A small serving robot carries each drive wheel on a swinging arm. This part holds the arm's pivot under the chassis. Dimensions are from the middle of the pivot axis.

- The arm is 52 mm wide over its bushes and turns on a 10 mm pin. It swings 6° each way, and its nose reaches 23 mm ahead and 24 mm up and down.
- The chassis underside is 47.5 mm above the axis. It offers two M6 threads, 12 mm ahead and 12 mm behind, and two 5 mm pin holes, one 13 mm ahead and 14 mm to the right, the other 13 mm behind and 14 mm to the left.
- The arm's far end, 170 mm behind the axis, has a 12 mm hole round a fixed 8 mm bolt. They must not touch.
- Loads: 137 N upward and 61 N fore and aft.
- Wet floors below.
- 600 a year.

The pin needs support on both sides of the arm, so I bend a U from 4 mm S235 sheet. It is laser-cut, and zinc-plated for the wet floor. The cheeks stand 53 mm apart, which leaves the bushes 1 mm in all. The crown lies flat against the chassis, and its underside clears the arm's nose, which sweeps a radius of 33 mm, by 10 mm.

Alignment is the real problem. An M6 screw in a 6.6 mm hole can shift 0.3 mm, and with the screws only 12 mm from the middle that turns the fork by 0.3/12. At 170 mm it becomes 4.2 mm, while the bolt has 2 mm of room. Two 5 mm pin holes, set diagonally, therefore fix the angle.

The cheeks taper from 44 mm at the top to about 27 mm just below the pin, where they end rounded. Each bears about 75 N on 10 × 4 mm, under 2 N/mm². Pin holes and both eyes are reamed in one jig, so they stay true to each other.

The part in CadQuery (millimetres):

```python
"""Pivot fork. About the pivot; it hangs under the chassis."""

import cadquery as cq

FRONT, BACK = -1, 1
CLEAR = {3: 3.4, 4: 4.5, 5: 5.5, 6: 6.6, 8: 9}  # clearance holes, ISO 273 medium
CHASSIS_Z = 110
DOWEL_D = 5
WHEEL_D = 125
AXLE_Z = WHEEL_D / 2
ARM_SHEET = 4
ARM_WIDTH = 50
FORK_EYE = 16
PIVOT_D = 10
PIVOT_PLAY = 1.5
PIVOT_BOLTS = 24
FORK_LENGTH = 44
FORK_WIDTH, FORK_DOWELS = ARM_WIDTH + 2 * (PIVOT_PLAY + ARM_SHEET), [(e * 14, e * 13) for e in (FRONT, BACK)]


def mirrored(points):
    """A closed outline from its +x half."""
    return [*points, *((-x, y) for x, y in reversed(points))]


t, top = ARM_SHEET, CHASSIS_Z - AXLE_Z
inside = (
    cq.Workplane("XY", origin=(0, 0, -FORK_EYE))
    .box(FORK_WIDTH - 2 * t, 2 * FORK_LENGTH, top - t + FORK_EYE, centered=(True, True, False))
    .edges("|Y and >Z")
    .fillet(t)
)
pivot = cq.Workplane("YZ").circle(PIVOT_D / 2).extrude(FORK_WIDTH, both=True)

result = (
    cq.Workplane("YZ")
    .polyline(mirrored([(FORK_EYE - 4, 2 - FORK_EYE), (FORK_LENGTH / 2, top - 4 * t), (FORK_LENGTH / 2, top)]))
    .close()
    .extrude(FORK_WIDTH / 2, both=True)
    .edges("|X and <Z")
    .fillet(8)
    .edges("|Y and >Z")
    .fillet(2 * t)
    .cut(inside)
    .cut(pivot)
    .copyWorkplane(cq.Workplane("XY", origin=(0, 0, top)))
    .pushPoints([(0, e * PIVOT_BOLTS / 2) for e in (FRONT, BACK)])
    .hole(CLEAR[6], t)
    .pushPoints(FORK_DOWELS)
    .hole(DOWEL_D, t)
)
```
